- Closes a motor can on a spraying drone from below, and carries a nozzle stalk.
- Datum: the can's axis, x outboard. The can's rim is flat and 94.9 mm across, with M4 threads at 42 mm radius on both axes.
- A foam seal inside the can ends 1.5 mm above the rim. Water that gets past the cover must not stay on it.
- The stalk's flange lies on the underside, 44 mm along y and 25 along x. Two M3 screws hold it at y = ±14.5 and reach 4 mm past the flange.
- The nozzle tip is 240 mm below; allow a knock of 20 N there.
- Hosed down daily. 6,000 a year.

A knock of 20 N at 240 mm tips the stalk's flange with 4.8 N·m. Over half the flange's width, 12.5 mm, that pulls its two screws with about 380 N together. A 3 mm plate gives each M3 screw six turns of thread, so no nuts are needed inside the can. The screws then stand 1 mm out of the plate and stay clear of the foam.

The cover is a flat disc, so it is laser-cut from 5052-H32, which resists wet spray well, and needs no tool. At 95 mm it ends flush with the can's rim. Four 4.5 mm holes match the can's threads.

A 3 mm drain hole lies at x = 25, outside the stalk's flange, which would otherwise shut it. Tumbling takes off the cut edges, and anodising protects the surface.

The part in OpenSCAD (millimetres):

```openscad
// Mount cover.

$fn = 96;

clear_4 = 4.5;  // clearance hole
post_r = 42;
cover_d = 95;
cover_t = 3;
drain_d = 3;
drain_x = 25;
stalk_screw_d = 3;
stalk_screw_y = 14.5;


module polar(r, count, start = 0) {
    for (k = [0 : count - 1])
        rotate(start + 360 * k / count)
            translate([r, 0])
                children();
}


module cover() {
    linear_extrude(cover_t)
        difference() {
            circle(d = cover_d, $fn = 192);
            polar(post_r, 4)
                circle(d = clear_4);
            for (y = [-stalk_screw_y, stalk_screw_y])
                translate([0, y])
                    circle(d = stalk_screw_d);
            translate([drain_x, 0])
                circle(d = drain_d);
        }
}


cover();
```
